Design the seat for a pump rotor's upper bearing. Zero is the top of the fixed 6061 post that it sits in; up is positive.

- Post: 38 mm bore down to -14 mm, then a step to 36 mm. Winding ends lie below -15 mm.
- Bearing: 15 x 28 x 7 mm, underside at -7 mm, on a loose steel shim 27.8 mm across and 0.5 mm thick.
- Two 28 x 1.5 mm rubber rings damp the outer ring, squeezed by 10 to 15%. Metal must stop it after 0.1 mm of sideways movement.
- Shaft below the bearing: 14.5 mm, at 51,000 rpm. The rotor's underside is at 4 mm.
- Load: 25 N preload plus a 0.64 kg rotor, and jolts from air inrush.

Gas at up to 10 mbar flows over the post's top into ducts that start 20.5 mm from the axis. Keep it away from bearing and winding. The seat may warm to about 80 C. 600 a year.

A steady press fit in a warm aluminium post calls for the same alloy, so I turn this from 6061-T6. At 38.05 mm it is 0.05 mm tight in the bore, and it stands on the post's step, which takes downward jolts directly.

The bearing's bore is 28.2 mm, which gives the 0.1 mm stop. Two grooves, 1.3 mm deep measured from the bearing, squeeze the 1.5 mm rubber by 13%. A 2 mm lead-in at the mouth guides the bearing in.

The floor for the shim is at -7.5 mm and is 6.5 mm thick. Its 15 mm shaft hole leaves a long gap of only 0.25 mm, so little gas reaches the winding. Above the post the wall continues for 3 mm, to 1 mm below the rotor. It stands between the bearing and the gas on its way to the ducts.

CAD program (FreeCAD, mm):

```python
"""Bearing carrier. The post's top, the brief's zero, is at z = 116 here; up is positive."""

import FreeCAD as App
import Part
from FreeCAD import Vector

EDGE = 0.4
POST_TOP = 116
PRESS = 0.025
LEAD_IN, LEAD_IN_RISE = 2, 0.8  # chamfer that a seal passes
GLAND_DEPTH, GLAND_WIDTH = 0.75, 1.4  # O-ring glands, in cords
SMALL_CORD = 1.5
DAMPER_DEPTH, DAMPER_PLAY = 0.87, 0.1  # a light squeeze; vacuum grease in the play carries the bearings' heat away
UPPER = (7.5, 9.6, 14)
BEARING_W = 7
SHAFT_R = 7.25
SHAFT_GAP = 0.25
SHIM_T = 0.5
CARRIER_R, CARRIER_Z, CARRIER_TOP = 19, 102, 119
UPPER_Z = POST_TOP - BEARING_W
CARRIER_FLOOR = UPPER_Z - SHIM_T
DAMPERS = (BEARING_W / 2 - 1.6, BEARING_W / 2 + 1.6)
CARRIER_OUTSIDE = [(CARRIER_R + PRESS - EDGE, CARRIER_Z), (CARRIER_R + PRESS, CARRIER_Z + 1), (CARRIER_R + PRESS, CARRIER_TOP)]
CARRIER_BORE = [(UPPER[2] + DAMPER_PLAY + LEAD_IN_RISE, CARRIER_TOP), (UPPER[2] + DAMPER_PLAY, CARRIER_TOP - LEAD_IN),
                (UPPER[2] + DAMPER_PLAY, CARRIER_FLOOR), (SHAFT_R + SHAFT_GAP, CARRIER_FLOOR), (SHAFT_R + SHAFT_GAP, CARRIER_Z)]


def gland(inner, z, cord, depth=GLAND_DEPTH):
    return inner, inner + depth * cord, z - GLAND_WIDTH * cord / 2, z + GLAND_WIDTH * cord / 2


UPPER_GLANDS = [gland(UPPER[2], UPPER_Z + z, SMALL_CORD, DAMPER_DEPTH) for z in DAMPERS]


def turned(profile):
    points = [Vector(r, 0, z) for r, z in profile]
    face = Part.Face(Part.makePolygon(points + points[:1]))
    return face.revolve(Vector(0, 0, 0), Vector(0, 0, 1), 360)


def ring(inner, outer, z0, z1):
    return turned([(inner, z0), (outer, z0), (outer, z1), (inner, z1)])


carrier = turned(CARRIER_OUTSIDE + CARRIER_BORE)
for groove in UPPER_GLANDS:
    carrier = carrier.cut(ring(*groove))

result = carrier
Part.show(result)
```
